We need a weather cover for the hub of a cargo drone, 50 a year. It keeps rain and sun off the electronics, and a satellite receiver under it must keep its signal. The radio's aerials hang below the hub, outside the cover.

Datum: hub centre, z up from the arm axes.

- It rests on a deck at z = 34, which has M4 nuts at radius 296 on the four diagonals. The deck reaches 332 mm from the centre at the arms and 320 mm on the diagonals.
- Eight 50 mm arm tubes leave at 22.5° and every 45° after that. The cover must drop over them from above and reach down to about z = -20.
- The tallest unit is 60 × 76 mm, centred at y = 225, with its top at z = 57.
- Battery packs stand 347 mm out on the diagonals.
- Stay under z = 140.

It sees propeller wash and comes off for service.

The satellite signal rules out metal and carbon, and sun favours ASA. At 50 a year a one-sided forming tool is enough, so the canopy is vacuum formed from sheet, 1.6 mm thick as formed. Its inside lies on the tool, and the inside sizes are the true ones.

- **Skirt:** an octagon with 9° of draft, 681 × 789 mm at its foot. It passes the packs with about 7 mm to spare.
- **Roof:** a flat sheet this wide would flutter in the wash. A raised spine, side valleys and four short creases stiffen it. The crown stands at z = 107.
- **Eave:** rounded, since hot sheet can't follow a sharp edge.
- **Arm notches:** 68 mm rounds centred at z = -6. They are still 62 mm wide at the foot, so they drop over a 50 mm tube.
- **Seats:** four conical dimples reach down to the deck, with a 16 mm floor. Their 5.5 mm holes give M4 screws room for the sheet's tolerance. Each dimple holds rain about 12 mm deep, and a bare 7.6 mm screw head that sits 0.75 mm off centre would overlap the hole by only 0.3 mm and leak onto the deck. So each screw has a rubber-faced sealing washer, 12 mm across, whose rubber also grips the thread. Off centre by as much, it still overlaps the hole by 2.5 mm and stays 1.25 mm inside the floor's edge. Wipe the dimples dry before the screws come out for service.

The model, in CadQuery:

```python
"""Canopy."""

import math
import cadquery as cq

ARMS, FIRST_ARM = 8, -67.5
ARM_PITCH = 360 / ARMS
TRAY_ANGLES = (-45, 45, 135, 225)
CLEAR = {3: 3.4, 4: 4.5, 5: 5.5, 6: 6.6, 8: 9}
PLATE_T = 3
HUB_GAP = 62
DECK_Z = HUB_GAP / 2 + PLATE_T
CANOPY_WALL, CANOPY_BOTTOM, CANOPY_EAVE, CANOPY_SIDE, CANOPY_END, CANOPY_DRAFT = 1.6, -20, 41, 329, 383, 9
CANOPY_ROWS = [(-420, 54, 84, 50, 112, 190, 43), (-220, 91, 120, 84, 160, 238, 52), (0, 105, 132, 97, 178, 255, 59),
               (220, 91, 120, 84, 160, 238, 52), (420, 54, 84, 50, 112, 190, 43)]
CANOPY_CHANNEL, ARM_NOTCH_D, ARM_NOTCH_Z = 7, 68, -6
EAVE_R = 2.5  # the hot sheet can't follow a sharp eave
CREASES, CREASE_R = [((24, -350, 64.5), (32, -160, 92)), ((78, -110, 99), (92, 60, 100.5))], 7  # from and to, on each side of the spine's centre line
CANOPY_SCREW_R, DIMPLE_D = 296, 16  # the floor takes a 12 mm sealing washer, as the dimples hold rain


def polar(r, angle):
    return (r * math.cos(math.radians(angle)), r * math.sin(math.radians(angle)))


ARM_ANGLES = [FIRST_ARM + k * ARM_PITCH for k in range(ARMS)]
CANOPY_SCREWS = [polar(CANOPY_SCREW_R, a) for a in TRAY_ANGLES]


def holes(plane, spots, d, depth):
    return cq.Workplane(plane).pushPoints(spots).circle(d / 2).extrude(-depth)


def grown(points, wall):
    """The corners of a clockwise polygon whose sides have moved out by wall."""
    normals = [cq.Vector(a[1] - b[1], b[0] - a[0]).normalized() for a, b in zip([points[-1], *points], points)]
    return [cq.Vector(*p) + (m + n) * (wall / (1 + m.dot(n))) for p, m, n in zip(points, normals, [*normals[1:], normals[0]])]


def canopy_body(wall, bottom):
    """The room inside the canopy, or with a wall its outside: a creased roof on a drafted octagon."""
    roofs, skirts = [], []
    for y, crown, edge_x, edge_z, valley_x, crest_x, crest_z in CANOPY_ROWS:
        channel = edge_x / 2
        half = [(14, crown - 4), (channel - 7, crown - CANOPY_CHANNEL), (channel + 3, crown - 1), (edge_x, edge_z),
                (valley_x, CANOPY_EAVE + 1), (crest_x, crest_z), (CANOPY_SIDE + 30, CANOPY_EAVE - 2), (CANOPY_SIDE + 30, 3 * CANOPY_BOTTOM)]
        corners = grown([(0, crown), *half, *[(-x, z) for x, z in half[::-1]]], wall)
        roofs.append(cq.Wire.makePolygon([(p.x, y, p.y) for p in corners], close=True))
    for z in (bottom, 3 * CANOPY_EAVE):
        out = wall + (CANOPY_EAVE - z) * math.tan(math.radians(CANOPY_DRAFT))
        side, end = CANOPY_SIDE + out, CANOPY_END + out
        side_y, end_x = side * (math.sqrt(2) - 1), side * math.sqrt(2) - end
        plan = cq.Wire.makePolygon(
            [(side, -side_y, z), (side, side_y, z), (end_x, end, z), (-end_x, end, z),
             (-side, side_y, z), (-side, -side_y, z), (-end_x, -end, z), (end_x, -end, z)], close=True)
        skirts.append(plan.fillet2D(25 + out, plan.Vertices()))
    body = (
        cq.Workplane(obj=cq.Solid.makeLoft(skirts, True))
        .intersect(cq.Workplane(obj=cq.Solid.makeLoft(roofs)))
    )
    body = (
        body.faces().filter(lambda f: abs(f.normalAt().z) < 0.3)
        .edges().filter(lambda e: e.BoundingBox().zmin > 0)
        .fillet(EAVE_R + wall)
    )
    for ends in CREASES:
        for s in (1, -1):
            start, end = (cq.Vector(s * x, y, z + CREASE_R) for x, y, z in ends)
            along = end - start
            body = body.cut(cq.Solid.makeCylinder(CREASE_R - wall, 1.3 * along.Length, start - along * 0.15, along))
    floor = DIMPLE_D / 2 + 0.6 * (CANOPY_WALL - wall)
    for x, y in CANOPY_SCREWS:
        body = body.cut(cq.Solid.makeCone(floor, floor + 14, 24, cq.Vector(x, y, DECK_Z + wall), cq.Vector(0, 0, 1)))
    return body


outside, room = canopy_body(CANOPY_WALL, CANOPY_BOTTOM), canopy_body(0, CANOPY_BOTTOM - 10)
canopy = outside.cut(room)
for angle in ARM_ANGLES:
    plane = cq.Plane(origin=(*polar(CANOPY_END + 20, angle), ARM_NOTCH_Z), normal=(*polar(1, angle), 0))
    canopy = canopy.cut(holes(plane, [(0, 0)], ARM_NOTCH_D, 100))
canopy = canopy.cut(holes(cq.Plane(origin=(0, 0, CANOPY_EAVE), xDir=(1, 0, 0), normal=(0, 0, 1)), CANOPY_SCREWS, CLEAR[5], 10))

result = canopy
```
